This is the operator's side and the top of a standing control console. It joins a floor panel 526 mm deep and 846 mm wide, a back panel 1,298 mm high, and two side panels that are cut to follow it. It carries a touch screen (case 430 x 360 mm, opening 400 x 330, six M4 screws 208 mm either side of centre at heights 0 and ±150), a lamp and two buttons for 22 mm holes, and on top a 120 mm fan under a hood 170 x 620 mm. Two M12 lifting eyes, 740 mm apart and 255 mm from the back, take the console's 100 kg through pads welded underneath. The operator stands and works in gloves. Thirty consoles are built a year.

Front, desk and roof are one sheet with two bends, so no weld seam crosses the faces that the operator sees. The side panels close and stiffen it, and 2 mm DC01 is enough.

The front rises 815 mm. From there the desk leans back 17° over 506 mm, which holds the 360 mm screen with room above and below. The screen's centre lies about 1,030 mm above the console's floor, turned up toward a standing person. The roof keeps 385 mm of depth for the fan hood, which ends 350 mm from the back.

The lamp and buttons stand in a column 280 mm from the middle. That leaves 45 mm between the screen's case and a 40 mm stop button, enough for a glove. The eyes have plain 13.5 mm holes, since the pads carry the load.

All openings are laser-cut in the flat sheet, before bending. The console is powder-coated after welding.

CAD program (build123d, mm):

```python
"""Console front."""

import math
from build123d import *

CLEAR = {3: 3.4, 4: 4.5, 5: 5.5, 6: 6.6, 8: 9, 10: 11, 12: 13.5, 16: 18}
SINK = {5: 10, 6: 11, 8: 15, 10: 18, 12: 20}


def corners(x, y, centre=(0, 0)):
    return [(centre[0] + a * x, centre[1] + b * y) for a in (-1, 1) for b in (-1, 1)]


CONSOLE_D, CONSOLE_W, CONSOLE_H, KNEE_H, ROOF_D, PANEL_T = 530, 850, 1300, 815, 385, 2
INSIDE_W = CONSOLE_W - 2 * PANEL_T
SLOPE = math.degrees(math.atan2(CONSOLE_H - KNEE_H, CONSOLE_D - ROOF_D))
SCREEN_S = 229
SCREEN_CUTOUT = (400, 330)
SCREEN_BOLTS = corners(208, 150) + [(-208, 0), (208, 0)]
BUTTON_U, BUTTON_SS, PANEL_HOLE = 280, (270, 185, 112), 22.3  # 22 mm panel devices
EYE_U = 255
EYE_V = 370
HOOD_U = 265
HOOD_BOLTS = corners(60, 280)
FAN_HOLE_D, FAN_BOLTS = 115, corners(52.5, 52.5)  # 120 mm fan
FAR = (0, 1, 0)
FROM_TOP = (Align.CENTER, Align.CENTER, Align.MAX)
CUT = Mode.SUBTRACT


def level(z):
    return Plane.XY.offset(z)


def outline(points, plane=Plane.XY):
    """A polygon. A third number at a corner rounds it, or chamfers it if it is negative."""
    turn = sum(a[0] * b[1] - a[1] * b[0] for a, b in zip(points, [*points[1:], points[0]]))
    with BuildSketch(plane) as sketch:
        Polygon(*[p[:2] for p in (points if turn > 0 else points[::-1])], align=None)
        for x, y, size in (p for p in points if len(p) > 2):
            corner = sketch.vertices().sort_by_distance((x, y, 0))[0]
            fillet(corner, size) if size > 0 else chamfer(corner, -size)
    return sketch.sketch


def rectangle(xs, ys, corner=0, plane=Plane.XY):
    return outline([(x, y, corner) if corner else (x, y) for x, y in ((xs[0], ys[0]), (xs[1], ys[0]), (xs[1], ys[1]), (xs[0], ys[1]))], plane)


def about(size, centre=0):
    return centre - size / 2, centre + size / 2


def folded(points, thickness, radius, plane=Plane.XY):
    """The section of folded sheet. The points follow its outside anticlockwise."""
    line = [Vector(*p) for p in points]
    normals = [(b - a).normalized().rotate(Axis.Z, 90) for a, b in zip(line, line[1:])]
    inner = [p + (a + b) * (thickness / (1 + a.dot(b))) for p, a, b in zip(line, [normals[0], *normals], [*normals, normals[-1]])]
    bends = lambda row, r: [(p.X, p.Y, r) if 0 < k < len(row) - 1 else (p.X, p.Y) for k, p in enumerate(row)]
    return outline(bends(line, radius + thickness) + bends(inner, radius)[::-1], plane)


def holes(plane, points, diameter, depth):
    with Locations(plane), Locations(*points):
        Cylinder(diameter / 2, depth, align=FROM_TOP, mode=CUT)


def screw_holes(plane, points, size, depth, sink=0):
    holes(plane, points, CLEAR[size], depth)
    if sink:
        holes(plane, points, SINK[size], sink)


CONSOLE_SIDE = [(CONSOLE_D, 0), (CONSOLE_D, KNEE_H), (ROOF_D, CONSOLE_H), (0, CONSOLE_H)]
DESK = Plane((CONSOLE_D, 0, KNEE_H), FAR, (math.sin(math.radians(SLOPE)), 0, math.cos(math.radians(SLOPE))))
EYES = [(EYE_U, -EYE_V), (EYE_U, EYE_V)]

with BuildPart() as front:
    extrude(folded(CONSOLE_SIDE, PANEL_T, PANEL_T, Plane.XZ), INSIDE_W / 2, both=True)
    extrude(rectangle(about(SCREEN_CUTOUT[0]), about(SCREEN_CUTOUT[1], SCREEN_S), 3, DESK), -PANEL_T, mode=CUT)
    screw_holes(DESK, [(u, SCREEN_S + v) for u, v in SCREEN_BOLTS], 4, PANEL_T)
    holes(DESK, [(BUTTON_U, s) for s in BUTTON_SS], PANEL_HOLE, PANEL_T)
    roof = level(CONSOLE_H)
    screw_holes(roof, EYES, 12, PANEL_T)
    holes(roof, [(HOOD_U, 0)], FAN_HOLE_D, PANEL_T)
    screw_holes(roof, [(HOOD_U + x, y) for x, y in FAN_BOLTS + HOOD_BOLTS], 4, PANEL_T)

result = front.part
```
